Site conduits enter a generator set through an opening in its deck, which has a raised steel frame round it: 340 × 1280 mm inside, 400 × 1340 mm outside, with outer corners of 10 mm radius. This part closes the opening until the installer makes his own holes in it, wherever his conduits rise, with a hand-held punch. Measured from the opening's middle, the frame has four M5 threads at ±185 mm across its short way and ±350 mm along its long way. It lies indoors but may get damp, and 400 are needed a year.

Nobody knows yet where the conduits will come, so the plate must be easy to punch on site and otherwise plain. I choose 2 mm mild steel, which a hand-held hydraulic punch goes through. It is laser-cut and powder coated against damp.

At 400 × 1340 mm it covers the frame fully and rests on 30 mm of it all round. The corners have the frame's 10 mm radius, so none overhangs. Four 5.5 mm holes give the M5 screws half a millimetre of play, enough for a frame that has moved a little in welding. The installer's punched edges will be bare, and he has to touch them up.

The model, in FreeCAD:

```python
"""Blanking plate. Closes the stub-up; the installer punches it for his conduits.

The opening's middle lies at x = 370, y = 0, with its long way along y. The plate rests on the frame at z = 0.
"""

import FreeCAD as App
import Part
from FreeCAD import Vector


def about(middle, size):
    return middle - size / 2, middle + size / 2


def grid(us, vs):
    return [(u, v) for u in us for v in vs]


SHEET = 2  # 14 gauge
CLEAR = {4: 4.5, 4.8: 5.5, 5: 5.5, 6: 6.6, 6.3: 7, 8: 9, 10: 11, 12: 13.5, 16: 17.5, 20: 22}
STUB_UP = ((200, 540), (-640, 640))
CURB_W = 30


def inset(span, margin):
    return span[0] + margin, span[1] - margin


STUB_UP_SPOTS = grid(inset(STUB_UP[0], -CURB_W / 2), about(0, 700))

xs, ys = (inset(span, -CURB_W) for span in STUB_UP)
plate = Part.makeBox(xs[1] - xs[0], ys[1] - ys[0], SHEET, Vector(xs[0], ys[0], 0))
corners = [e for e in plate.Edges if e.BoundBox.ZLength > SHEET / 2]
plate = plate.makeFillet(10, corners)

holes = [Part.makeCylinder(CLEAR[5] / 2, SHEET, Vector(x, y, 0)) for x, y in STUB_UP_SPOTS]
plate = plate.cut(holes)

result = plate
Part.show(result)
```
